- Holds a shelf upright down on its wall pins in an incubator chamber. Without it, the upright lifts 12 mm and comes off.
- Mounts on the end of a round boss, 8 mm in diameter and tapped M4, which stands out from the side wall. Datum: the boss's axis and end face.
- The upright's top edge is 11 mm below the axis. It is 42 mm wide, and its 1.2 mm front sheet lies 5.8 to 7.0 mm beyond the boss's end.
- The upright must still settle fully on its pins, and may then lift 0.6 mm at most.
- Upward load: 20 N, when five loaded trays are drawn out and their rear hooks pull up.
- Users take it off by hand for cleaning with 70% ethanol or in an autoclave at 121 °C.
- 8,000 are needed a year.

One bend is enough: a plate on the boss, and a leaf that reaches out over the upright's top edge. It is laser cut from 1.2 mm stainless 304, which stands ethanol and steam, and tumbled to take off the burrs.

The leaf's underside is 10.7 mm below the boss's axis. That leaves 0.3 mm above the upright, or 0.05 to 0.55 mm with the screw's play, so the clamp never holds it off its pins. The leaf reaches 11 mm beyond the boss's end and covers the upright's sheet with 4 mm to spare.

A single M4 thumb screw through a 4.5 mm hole needs no tool. The clamp can't swing round that screw, because its 24 mm wide leaf meets the straight edge below within 3 degrees, even with the play in its hole.

The 20 N acts 5.8 mm from the middle of the plate. At the bend this gives 20 × 5.8 / (24 × 1.2² / 6) = 20 MPa, so thicker sheet isn't needed.

The part in CadQuery (millimetres):

```python
"""Upright clamp. Holds an upright down on its pins; the origin is on the end of its boss.

Here y points up and z away from the wall; UPRIGHT_Z and BOSS_Z are heights above the floor.
"""

import cadquery as cq

UPRIGHT_T = 1.2
UPRIGHT_Z = (290, 850)
BOSS_Z = 861

foot = UPRIGHT_Z[1] + 0.3 - BOSS_Z

# Folded sheet; the inside radius is one thickness.
clamp = (
    cq.Workplane("YZ")
    .polyline([
        (8, 0),
        (8, UPRIGHT_T),
        (foot + UPRIGHT_T, UPRIGHT_T),
        (foot + UPRIGHT_T, 11),
        (foot, 11),
        (foot, 0),
    ])
    .close()
    .extrude(12, both=True)
)
clamp = clamp.edges("|X").edges(cq.NearestToPointSelector((0, foot, 0))).fillet(2 * UPRIGHT_T)
clamp = (
    clamp.edges("|X")
    .edges(cq.NearestToPointSelector((0, foot + UPRIGHT_T, UPRIGHT_T)))
    .fillet(UPRIGHT_T)
)

clamp = clamp.cut(cq.Workplane("XY").circle(4.5 / 2).extrude(UPRIGHT_T))

result = clamp
```
